Design the sheet from which a small servo motor's stator is stacked, 52 sheets to a motor, 31,200 a year. All sizes are from the motor's axis.

The stack is shrunk into an aluminium housing with a 58 H7 seat. In it turns an eight-pole magnet rotor, 32.2 across its binding, at up to 7,800 rpm; peak torque is 1.6 N m. There are twelve coils, one on each tooth, with a tooth at 0°. Each coil has 80 turns of wire, 0.39 over the enamel, laid by a needle that enters from the bore and needs a 1.6 mm lane. Slot insulation 0.25 thick lies between wire and iron. Resin, poured round the coils and into the slots, also keys the stack to an aluminium shield that is shrunk into the same seat. Two tubes, 2 mm across, pass the stack outside the coils at radius 27.2, at 60° and 90°. The sheets are joined by three seams on the outside, which must not stand proud. The winding trips at 120 °C.

Four pole pairs at 130 turns a second take the iron's field through 520 cycles a second, so it must be thin sheet: M400-50A, 0.5 mm. At 31,200 a year a progressive die pays, and it repeats every slot exactly.

The outside is 58.08, which gives 0.05 to 0.08 of shrink in the H7 seat. With all at 120 °C, aluminium has outgrown steel by 58 × 0.0000115 × 100 = 0.067, so the fit keeps 0.013 at best and can let go. The resin then holds the stack against the torque. The bore is 33, for 0.4 mm of air round the rotor. Teeth are 4.6 wide with parallel sides, so the slots widen outward, from radius 17.6 to 25.3. Each slot is about 6.7 × 7.7 = 52 mm²; its 160 wires fill 19 mm² and leave room for insulation and needle. The 2 mm opening passes the needle.

The tube notches reach in to radius 26.15. They stand behind teeth, because behind a slot they would leave 0.85 mm of iron. Three grooves, 0.6 deep, keep the weld seams below the seat.

The model, in build123d:

```python
"""Lamination."""

from math import cos, radians, sin, tan
from build123d import *

FRAME = 70
STATOR_D = 58
SLOTS = 12
LAMINATION_T = 0.5
STATOR_BORE_D, STATOR_SHRINK = 33, 0.08
TOOTH_W, SLOT_OPENING, SLOT_TOP, SLOT_BOTTOM, SLOT_R, TIP_R = 4.6, 2, 17.6, 25.3, 0.75, 0.3
WELDS, WELD_R, WELD_DEPTH = 3, 1.5, 0.6
DUCT_R = 27.2
DUCT_ANGLES = (60, 90)
DUCT_NOTCH_W = 2.1


def polar(radius, angle, aside=0):
    a = radians(angle)
    return radius * cos(a) - aside * sin(a), radius * sin(a) + aside * cos(a)


def circle_of(pcd, count, start=0):
    return [polar(pcd / 2, start + 360 * k / count) for k in range(count)]


def notches(radius, angles, width):
    """Slots that are open outward, with their round ends centred at radius."""
    with BuildSketch() as slots:
        for angle in angles:
            with PolarLocations(radius + FRAME / 8, 1, angle):
                SlotCenterToCenter(FRAME / 4, width)
    return slots.sketch


HALF_PITCH = 180 / SLOTS


def slot_half_width(x):
    """Half the width of a slot between parallel teeth, x out along its middle."""
    return x * tan(radians(HALF_PITCH)) - TOOTH_W / 2 / cos(radians(HALF_PITCH))


def slot_corners():
    """One slot along +x, from inside the bore and back: (x, y, radius)."""
    side = [(STATOR_BORE_D / 2 - 1, SLOT_OPENING / 2, TIP_R), (SLOT_TOP, SLOT_OPENING / 2, TIP_R),
            (SLOT_TOP, slot_half_width(SLOT_TOP), TIP_R), (SLOT_BOTTOM, slot_half_width(SLOT_BOTTOM), SLOT_R)]
    return [(x, -y, r) for x, y, r in side] + side[::-1]


def toothed_ring(outside, bore):
    """With a notch behind two of the teeth, for the tubes that pass the stack."""
    with BuildSketch() as slot:
        Polygon(*[corner[:2] for corner in slot_corners()], align=None)
        for x, y, radius in slot_corners():
            fillet(slot.vertices().sort_by_distance((x, y, 0))[0], radius)
    with BuildSketch() as section:
        Circle(outside / 2)
        Circle(bore / 2, mode=Mode.SUBTRACT)
        with PolarLocations(0, SLOTS, HALF_PITCH):
            add(slot.sketch, mode=Mode.SUBTRACT)
        add(notches(DUCT_R, DUCT_ANGLES, DUCT_NOTCH_W), mode=Mode.SUBTRACT)
    return section.sketch


WELD_GROOVES = circle_of(STATOR_D + 2 * (WELD_R - WELD_DEPTH), WELDS)

with BuildPart() as lamination:
    with BuildSketch():
        add(toothed_ring(STATOR_D + STATOR_SHRINK, STATOR_BORE_D))
        with Locations(*WELD_GROOVES):
            Circle(WELD_R, mode=Mode.SUBTRACT)
    extrude(amount=LAMINATION_T)

result = lamination.part
```
